Each joint of a robot arm is locked by a pin that rises beside a star-shaped wheel on the motor shaft. One pin has to serve three joint sizes. Datum: the mouth and axis of its bore.

- Bore: 4 mm reamed, 17.5 mm deep. A spring 3.6 mm across stands on its floor and needs 5.5 mm when the pin is down.
- The wheel is 1 mm thick, and its lower face lies 5.5 mm above the mouth. Its spoke tips end 1.5, 1.7 or 2.7 mm short of the bore's axis, by joint size.
- A 2 mm plunger pushes the pin down by 2 mm to free the wheel.
- Motor windings begin 5.7 mm from the axis, on the wheel's side. On the other side the housing's cast wall stands 5 mm from the axis in the smallest joint, and farther off in the others.
- A spoke presses sideways with up to 31 N, after striking with 0.1 J.
- 18,000 a year.

A plain 4 mm pin would miss the smallest wheel, whose spokes end 2.7 mm from the axis. So the pin has a head 9 mm across. It overlaps the spokes by 1.8 to 3 mm, and clears the windings by 1.2 mm and the smallest joint's wall by 0.5 mm.

The head is 2 mm high. Raised, it covers the 1 mm wheel with 0.5 mm to spare above and below; pushed down 2 mm, it lies 0.5 mm under it.

The shank is 3.95 mm across and 15 mm long. That leaves the spring its 5.5 mm and still keeps 10 mm in the bore when the pin is up. The spoke's 31 N acts 6 mm above the mouth: 186 N mm over 6.05 mm³ is 31 MPa.

The blow matters more than that load, so the pin is turned from 42CrMo4 and hardened, with a 0.4 mm fillet under the head. The shank is ground to slide freely on a weak spring.

CAD program (CadQuery, mm):

```python
"""Brake pin. z = 0 is the underside of its head, 3 mm above the bore's mouth with the pin down and 5 mm with it up."""

import cadquery as cq

PIN_D = 4
PIN_HEAD_D = 9
PIN_HEAD_HIGH = 2
PIN_LONG = 15


def make_brake_pin():
    shank, head = PIN_D / 2 - 0.025, PIN_HEAD_D / 2
    return (
        cq.Workplane("XZ")
        .moveTo(0, -PIN_LONG)
        .lineTo(shank - 0.2, -PIN_LONG)
        .lineTo(shank, 0.2 - PIN_LONG)
        .lineTo(shank, -0.4)
        .tangentArcPoint((0.4, 0.4))
        .lineTo(head, 0)
        .lineTo(head, PIN_HEAD_HIGH)
        .lineTo(0, PIN_HEAD_HIGH)
        .close()
        .revolve(360, (0, 0, 0), (0, 1, 0))
    )


result = make_brake_pin()
```
